The rear end of an oil-fed glass cutter needs a closure that does three jobs: seal the tank, admit air during use, and tap the underside of scored glass.

- Tank end: a tube 12 mm outside and 9 mm inside. Its M10 × 1 thread runs 13 mm deep, behind a countersink 11.6 mm across that slopes 30° from the end face.
- Seal: an 8.5 × 2 mm O-ring of 90 Shore, which must stay on the closure when it is removed.
- Shut by fingers at about 0.5 N·m, with no tool; venting between half a turn and one turn open; off in six turns at most.
- It may stand out 30 mm at most beyond the tube.
- Works in light oil and glass dust, and must look bright.
- 200,000 are needed a year.

Tapping glass wants a smooth, heavy, round end, so I turn the cap from free-cutting steel, then polish and nickel-plate it. The ball is 14 mm across and gives the fingers a hold. It joins a 12 mm collar, 2 mm thick, through a 0.5 mm cove.

Under the collar a relief 8.5 mm across and 2 mm long takes the O-ring. The 10 mm thread beyond it is larger than the ring's bore, so the ring stays on. The collar squeezes the ring into the countersink.

The shank is 7 mm long, which brings the cap off in about five turns. A flat milled 4.3 mm from the axis cuts the thread just below its root. Once the ring lifts, air runs along this flat into the tank. The flat misses the relief, whose radius is 4.25 mm, so the ring keeps a round seat. A 0.7 mm chamfer starts the thread.

The model, in CadQuery:

```python
"""Ball cap."""

import cadquery as cq

THREAD_D = 10
PITCH = 1
RING_ID = 8.5
RELIEF_L = 2
BALL_D, BALL_Z = 14, 8
COLLAR_D, COLLAR_T = 12, 2
COVE_R = 0.5  # between collar and ball
CAP_SHANK_L = 7  # off in five turns
VENT_X = 4.3  # air passes along a flat at the thread's root
EDGE, LEAD = 0.2, 0.7  # broken edges, thread lead-ins

ball = cq.Workplane("XY", origin=(0, 0, BALL_Z)).sphere(BALL_D / 2)

cap = (
    cq.Workplane("XY")
    .circle(COLLAR_D / 2)
    .extrude(COLLAR_T)
    .edges("%CIRCLE")
    .chamfer(EDGE)
    .union(ball)
    .edges(cq.selectors.RadiusNthSelector(0))
    .fillet(COVE_R)
)

cap = (
    cap.faces("<Z")
    .workplane()
    .circle(RING_ID / 2)
    .extrude(RELIEF_L)
    .faces("<Z")
    .workplane()
    .circle(THREAD_D / 2)
    .extrude(CAP_SHANK_L - RELIEF_L)
    .faces("<Z")
    .edges()
    .chamfer(LEAD)
)

vent = (
    cq.Workplane("XY")
    .box(PITCH, THREAD_D, CAP_SHANK_L, centered=(False, True, False))
    .translate((VENT_X, 0, -RELIEF_L - CAP_SHANK_L))
)

result = cap.cut(vent)
```
